Between a fighting robot's pelvis and its chest floor, which turns 90° each way above it, a part is needed to catch the chest when a blow or a fall tilts it, without braking the waist in normal use. The gap is 3.0 mm high and can close slightly with sheet tolerance; on the waist axis stands a servo disc 20 mm across, which turns with the chest. The pelvis top is flat but for a slot 23 mm wide and 1.5 mm deep, which runs from front to back through the waist axis. Screw heads rise 0.1 mm above the pelvis top inside a radius of 23.2 mm, and others begin at a radius of 26.2 mm; the robot weighs 1.9 kg, runs dry and indoors, and 300 are built a year.

Something that rubs only now and then, dry, against anodised aluminium suits acetal, and a plain round shape suits the lathe.

The ring is 2.8 mm high, which leaves 0.2 mm under the floor. Thick sheet or a low disc then doesn't clamp it. The outside is 52 mm, as large as the outer screw heads allow, because a wide rim catches the chest early: 0.2 mm at about 26 mm radius is less than half a degree of tilt. Toward front and back the rim bridges the slot and bears on the slot's edges, 23.3 mm from the axis, which still makes just under half a degree.

A recess 47 mm across and 0.5 mm deep clears the inner screw heads, so the ring stands on a rim 2.5 mm wide. The 20.4 mm bore runs round the disc with 0.2 mm to spare on each side and keeps the ring centred without any fastening. The upper outer edge has a 0.4 mm chamfer, so that a tilted floor doesn't land on a sharp corner.

The model, in build123d:

```python
"""Thrust ring."""

from build123d import *

T = 1.5
SERVO_H = 40
FACE = SERVO_H / 2
HORN_FACE = 26  # top of the horn, which is the servo disc, from the middle of the servo
RING_D, RING_BORE, RING_RECESS_D, RING_RECESS_H, RING_CHAMFER = 52, 20.4, 47, 0.5, 0.4
RING_PLAY = 0.2  # under the chest floor, so that thick sheet or a low horn doesn't clamp the ring and brake the waist
RING_H = HORN_FACE - FACE - 2 * T - RING_PLAY  # the floor comes down on its rim when a blow or a fall tilts the chest
UP = (Align.CENTER, Align.CENTER, Align.MIN)

with BuildPart() as ring:
    Cylinder(RING_D / 2, RING_H, align=UP)
    chamfer(ring.edges().filter_by(GeomType.CIRCLE).sort_by(Axis.Z)[-1], RING_CHAMFER)
    Cylinder(RING_RECESS_D / 2, RING_RECESS_H, align=UP, mode=Mode.SUBTRACT)  # clears the servo's screws
    Hole(RING_BORE / 2)

result = ring.part
```
